This is the main part of the clean-water tank in a drum-shaped cleaning robot. With its front part it must hold at least 4 litres.

Measure from the drum's upright axis and from the shelf that the tank slides on. The front part joins it 58 mm ahead of the axis. The joint's outline is 157 mm wide, starting 2 mm from the robot's middle plane, and 156 mm high with 9 mm corners. The waste tank fills the other side of that plane. The tank leaves rearward through an opening that ends 161 mm from the plane and 158 mm above the shelf. Behind, stay within 177 mm of the axis, and everywhere within a radius of 188 mm.

A bar 96 mm tall, 16 mm wide and 8 mm thick becomes the handle, upright, 44 mm from the plane. Fingers must fit behind it, and it carries about 50 N. The joint must stay watertight through daily handling. Yearly need: 1,000.

Four litres in this corner of a drum means using nearly all of it. The body therefore follows the drum at a 185 mm radius and ends in a flat 174 mm behind the axis, 232 mm from the joint. With the front part it holds about 4.7 litres.

It is moulded in polypropylene, which stands cleaning agents, survives knocks and welds well. The open end is the joint itself, so the core draws out there and the front part is hot-plate welded on with no seal to leak. The weld melts about 1 mm off each part and presses out a bead. The body is therefore moulded 1 mm longer at the joint, or the tank would come out short. The front part needs the same 1 mm, which is asked of its designer. The outer bead is trimmed flush after welding, or the tank would ride on it along the shelf. All sides narrow rearward by 0.6° for the core. The wall is 2.2 mm throughout. With sharp edges at the bends round the back, the pocket and the handle's seats, a knock or a pull on the handle could start a crack. Each bend therefore has a radius of 1.1 mm on its inner side, half the wall, and 3.3 mm on its outer side. The shallow bend where the flat meets the drum's curve has a wider one, 25 mm outside.

For the hand there is a pocket 58 mm wide, 80 mm tall and 28 mm deep. Above and below it a seat 8 mm deep takes the ends of the bar, with 1 mm of play for welding. The bar then lies flush with the back and leaves 20 mm behind it for fingers. Its ends need a 1 mm chamfer all round to clear the seats' rounded corners, which is asked of its designer. A flat of about 12 by 4 mm is left to weld at each end. Half of 50 N pulls there with 0.5 MPa, and with about 12 MPa even if the bar's ends are held quite rigid, against some 30 MPa for polypropylene.

CAD program (build123d, mm):

```python
"""Tank body."""

from functools import cache
from build123d import *

TANK_X = (2, 159)
TANK_H = 156
TANK_WALL = 2.2
TANK_DRAFT = 0.6
TANK_SEAM = -58
TANK_R = 185
TANK_BACK = 174
POCKET_X, POCKET, HANDLE = 44, (58, 80, 28), (16, 96, 8)
WELD_STOCK = 1  # the hot plate melts it off, down to the seam at z = 0
INNER_ROUND, OUTER_ROUND = 0.5, 1.5  # radii of the bends, in walls
BACK_ROUND = 25  # where the flat back meets the drum's curve
CUT, KEEP = Mode.SUBTRACT, Mode.INTERSECT


def rod(d, a, b, at=((0, 0),), along="z", mode=Mode.ADD):
    """Cylinders from a to b along an axis; at gives the two other coordinates, in x, y, z order."""
    m = (a + b) / 2
    with Locations(*[{"z": (u, v, m), "y": (u, m, v), "x": (m, u, v)}[along] for u, v in at]):
        Cylinder(d / 2, abs(b - a), rotation={"z": (0, 0, 0), "y": (90, 0, 0), "x": (0, 90, 0)}[along], mode=mode)


def oblong(w, h, r, at=(0, 0), plane=Plane.XY):
    with BuildSketch(plane) as s:
        with Locations(at):
            RectangleRounded(w, h, r) if r else Rectangle(w, h)
    return s.sketch


def drafted(w, h, r, z0, z1, draft=1, at=(0, 0), mode=Mode.ADD):
    """A rounded box that is w x h at z0 and narrows toward z1."""
    plane = Plane.XY.offset(z0) if z1 > z0 else Plane((0, 0, z0), (1, 0, 0), (0, 0, -1))
    extrude(oblong(w, h, r, (at[0], at[1] if z1 > z0 else -at[1]), plane), abs(z1 - z0), taper=draft, mode=mode)


def tank_section(inset, z1, draft, mode=Mode.ADD):
    drafted(TANK_X[1] - TANK_X[0] - 2 * inset, TANK_H - 2 * inset, 9 - inset, -WELD_STOCK, z1, draft, (sum(TANK_X) / 2, 0), mode)


def recess(w, h, r, z0, z1, root):
    """The body of the pocket or of the handle's seats, with the edges of its floor at z1 rounded."""
    with BuildPart() as box:
        drafted(w, h, r, z0, z1, 1, (POCKET_X, 0))
        fillet(box.edges().group_by(Axis.Z)[0], root)
    return box.part


def sharp(part):
    """The edges where two faces meet at an angle."""
    def turn(e):
        sides = [f.normal_at(e @ 0.5) for f in part.faces() if any(e.is_same(o) for o in f.edges())]
        return sides[0].get_angle(sides[-1])
    return [e for e in part.edges() if turn(e) > 5]


def tank_solid(inset):
    """x runs outward from the robot's middle plane, y up from half the joint's height, and z rearward from the weld seam. In the robot the tank leans back by its draft, so that its underside lies flat on the shelf. The back follows the drum and has a pocket for a hand, with a seat for the handle at each end."""
    back = TANK_BACK - TANK_SEAM - inset
    outer, inner = OUTER_ROUND * TANK_WALL - inset, INNER_ROUND * TANK_WALL + inset
    with BuildPart() as p:
        tank_section(inset, back, TANK_DRAFT)
        rod(2 * (TANK_R - inset), -TANK_H, TANK_H, [(0, -TANK_SEAM)], "y", KEEP)
        fillet(p.edges().sort_by_distance((63, 0, back))[0], BACK_ROUND - inset)
        for (w, h, deep), play, r in ((POCKET, 0, 8), (HANDLE, 1, 2)):
            add(recess(w + play + 2 * inset, h + play + 2 * inset, r + inset, TANK_BACK - TANK_SEAM + 1, back - deep, inner), mode=CUT)
        fillet([e for e in sharp(p.part) if (e @ 0.5).Z > 0], outer)  # all but the joint's edges
    return p.part


@cache
def make_tank_body():
    with BuildPart() as p:
        add(tank_solid(0))
        add(tank_solid(TANK_WALL), mode=CUT)
    return p.part


result = make_tank_body()
```
